The back, sides and top of a robot's body need a cover, 30 a year, that goes on from behind after the arm is fitted. From the body's middle and lower edge (x, y forward, z up), it screws to a frame at y = −14, at (±114, 117) and (±75, 257), and meets the front cover at y = 54, but on the left, between z = 96 and 154, at y = −35, because the front cover's groove runs round that corner. A waist of 284 × 94 mm, open at the top, ends 0.3 mm below the cover; in the cover's back sit a 234 × 102 mm arched handle from z = 274, screwed from inside at x = ±50, z = 260 and 381, and a 218 × 83 mm snap-in hatch from z = 17. A 38 mm shoulder hub leaves the left side at y = 12, z = 327, and an M16 stop button with a 30 mm head, 27 mm high, stands at (0, 6) on top, where a palm must reach it; the handle lifts the whole 98 N, this cover may fill 320 × 420 × 115 mm, and large moulds aren't affordable.

With no money for a large mould, the shell is sintered in PA12, then filled and painted. It measures 300 × 402 × 108 mm with 3 mm walls. In the powder bed it lies at 40°, which brings its build height under 380 mm.

The arm is already on when the shell arrives, so the left side has a slot 39.6 mm wide, open to the front, that slides past the 38 mm hub. Four tapered posts, 14 mm at the wall and 9 mm at the tip, reach the frame and take tapping screws.

The button stands in a dish with a 60 mm floor. The dish widens to the top and runs out over both shoulders, so the button's head ends level with the crown and a palm has room to press it; that is to be tested. About 20 mm stays free in front of and behind the head for fingers to turn it.

Round the hatch runs a ledge for its snap arms. The handle's screws enter 7 mm bosses beside its opening, and the rear edges are rounded to 18 mm.

The part in CadQuery (millimetres):

```python
"""Rear shell. It is drawn in the robot's place, with the body's lower edge at z = 221; the result is then turned 40 degrees about x, as it lies in the powder bed."""

import cadquery as cq

BODY_HALF, BODY_LEAN = 150, 1.5  # half width at the foot; the sides lean in this much
BODY_Z0, BODY_Z1 = 221, 623
BODY_Y = 54  # half depth
CROWN_Z, CROWN_FLAT = 490, 35  # where the upper corners begin; half of the flat top
BACK_R = 18
WALL = 3
SEAM = 0.3
PANEL_Y = 68
GROOVE_Z = (320, 372)
GROOVE_END = -34
GROOVE_BUTT = GROOVE_END - 1  # there the two shells meet with square ends
GRIP_HALF = 117
GRIP_Z = (495, 597)
GRIP_R = 22
GRIP_BOSS = 7
HATCH_HALF, HATCH_Z, HATCH_R = 109.5, (237.5, 321.5), 20
HATCH_CLIPS, HATCH_CATCH = [sum(HATCH_Z) / 2 + z for z in (-15, 15)], 12  # heights of the snap arms at each end, and their length
NESTING = 40  # the two shells are sintered at this slant, to fit the powder bed
REAR_BOSSES = [(-114, 338), (114, 338), (-75, 478), (75, 478)]
GRIP_LUGS = [(x, z) for x in (-50, 50) for z in (GRIP_Z[0] - 14, GRIP_Z[1] + 5)]  # the grip drops between them on its way out under the dish
WAIST_HALF = 142
WAIST_Y = 47
FRAME_T = 2
SPINE_Y = -12  # front face of the frame's upright
STOP_AT = (0, 6, 596)
STOP_DISH = (60, (220, 84))  # its floor and its mouth; it runs out over both shoulders below the button's head, so that a palm strikes it and fingers can turn it
SHOULDER_Y, SHOULDER_Z, HUB_D = 12, 548, 38
PILOT_29 = 2.3


def block(x0, x1, y0, y1, z0, z1):
    return cq.Workplane("XY").box(x1 - x0, y1 - y0, z1 - z0, centered=False).translate((x0, y0, z0))


def discs(d, points, y0, y1):
    """Round bars along y, at points given in x and z."""
    return cq.Workplane("XZ", origin=(0, y1, 0)).pushPoints(points).circle(d / 2).extrude(y1 - y0)


def arch(half, z0, z1, spring, flat, y0, y1, lean=0):
    """A block along y with upright sides that sweep, from the height spring, into a flat top."""
    rise = 0.7 * (z1 - spring)
    upright = half - lean * rise / (spring - z0)
    shoulder = flat + 0.78 * (half - flat)
    return (
        cq.Workplane("XZ", origin=(0, y1, 0))
        .moveTo(-half - lean, z0)
        .lineTo(half + lean, z0)
        .lineTo(half, spring)
        .bezier([(upright, spring + rise), (shoulder, z1), (flat, z1)], includeCurrent=True)
        .lineTo(-flat, z1)
        .bezier([(-shoulder, z1), (-upright, spring + rise), (-half, spring)], includeCurrent=True)
        .close()
        .extrude(y1 - y0)
    )


def body_block(y0, y1, inset=0):
    return arch(BODY_HALF - BODY_LEAN - inset, BODY_Z0 + inset, BODY_Z1 - inset, CROWN_Z, CROWN_FLAT, y0, y1, BODY_LEAN)


def grip_block(y0, y1, inset=0):
    grip = arch(GRIP_HALF - inset, GRIP_Z[0] + inset, GRIP_Z[1] - inset, 520 + 0.6 * inset, 28, y0, y1)
    return grip.edges("|Y").edges("<Z").fillet(max(GRIP_R - inset, 5))


def hatch_block(y0, y1, inset=0):
    hatch = block(-HATCH_HALF + inset, HATCH_HALF - inset, y0, y1, HATCH_Z[0] + inset, HATCH_Z[1] - inset)
    return hatch.edges("|Y").fillet(HATCH_R - inset)


def hub_gate(x0, x1):
    """The slot in the left side by which the rear shell passes the shoulder."""
    end, width = PANEL_Y + HUB_D, HUB_D + 1.6
    return (
        cq.Workplane("YZ", origin=(x0, 0, 0))
        .center((SHOULDER_Y + end) / 2, SHOULDER_Z)
        .slot2D(end - SHOULDER_Y + width, width)
        .extrude(x1 - x0)
    )


def dish(grow, top):
    floor, (length, width) = STOP_DISH
    z = STOP_AT[2] - grow
    return (
        cq.Workplane("XY", origin=(STOP_AT[0], STOP_AT[1], z))
        .circle(floor / 2 + grow)
        .workplane(offset=top - z)
        .ellipse(length / 2 + grow, width / 2 + grow)
        .loft()
    )


inner = WALL - BODY_Y
room = body_block(inner, BODY_Y + 1, WALL)
room = room.faces("<Y").edges("not <Z").fillet(BACK_R - WALL)
room = room.cut(dish(WALL, BODY_Z1 - 1))

shell = body_block(-BODY_Y, BODY_Y)
shell = shell.faces("<Y").edges("not <Z").fillet(BACK_R)
shell = shell.faces(">Y").edges("not <Z").fillet(2)
shell = shell.cut(room)
waist = block(WALL - WAIST_HALF, WAIST_HALF - WALL, WALL - WAIST_Y, PANEL_Y, BODY_Z0 - 1, BODY_Z0 + WALL + 1)
shell = shell.cut(waist.edges("|Z").fillet(9))
shell = shell.cut(block(-BODY_HALF + WALL, BODY_HALF - WALL, BODY_Y - WALL - SEAM, PANEL_Y, BODY_Z0 - 1, BODY_Z0 + WALL + 1))
shell = shell.cut(block(-BODY_HALF - 1, 2 * WALL - BODY_HALF, GROOVE_BUTT - SEAM, PANEL_Y, GROOVE_Z[0] - WALL - SEAM, GROOVE_Z[1] + WALL + SEAM))
shell = shell.cut(hub_gate(-BODY_HALF - 1, -BODY_HALF / 2))

# hatch opening with its ledge
shell = shell.union(hatch_block(inner, inner + 2, -4))
for z in HATCH_CLIPS:
    shell = shell.union(block(-HATCH_HALF - 1, HATCH_HALF + 1, inner, inner + HATCH_CATCH, z - 7, z + 7))
shell = shell.cut(hatch_block(-BODY_Y - 1, inner))
shell = shell.cut(hatch_block(inner, inner + HATCH_CATCH, 3))

# grip opening and screw bosses
shell = shell.union(discs(7, GRIP_LUGS, inner, inner + GRIP_BOSS))
shell = shell.cut(grip_block(-BODY_Y - 1, inner + GRIP_BOSS, -SEAM))
shell = shell.cut(discs(PILOT_29, GRIP_LUGS, inner - 1.5, inner + GRIP_BOSS))

# the stop button's dish
shell = shell.cut(dish(0, BODY_Z1 + 0.5))
shell = shell.cut(
    cq.Workplane("XY", origin=(STOP_AT[0], STOP_AT[1], STOP_AT[2] - WALL)).circle(16.2 / 2).extrude(WALL)
)  # panel hole of a 16 mm button

# posts to the frame
seat = SPINE_Y - FRAME_T
for x, z in REAR_BOSSES:
    post = cq.Solid.makeCone(14 / 2, 9 / 2, seat - (inner - 1), cq.Vector(x, inner - 1, z), cq.Vector(0, 1, 0))
    shell = shell.union(cq.Workplane(obj=post))
shell = shell.cut(discs(PILOT_29, REAR_BOSSES, seat - 10, seat))

# as it lies in the powder bed
result = shell.rotate((0, 0, 0), (1, 0, 0), NESTING)
```
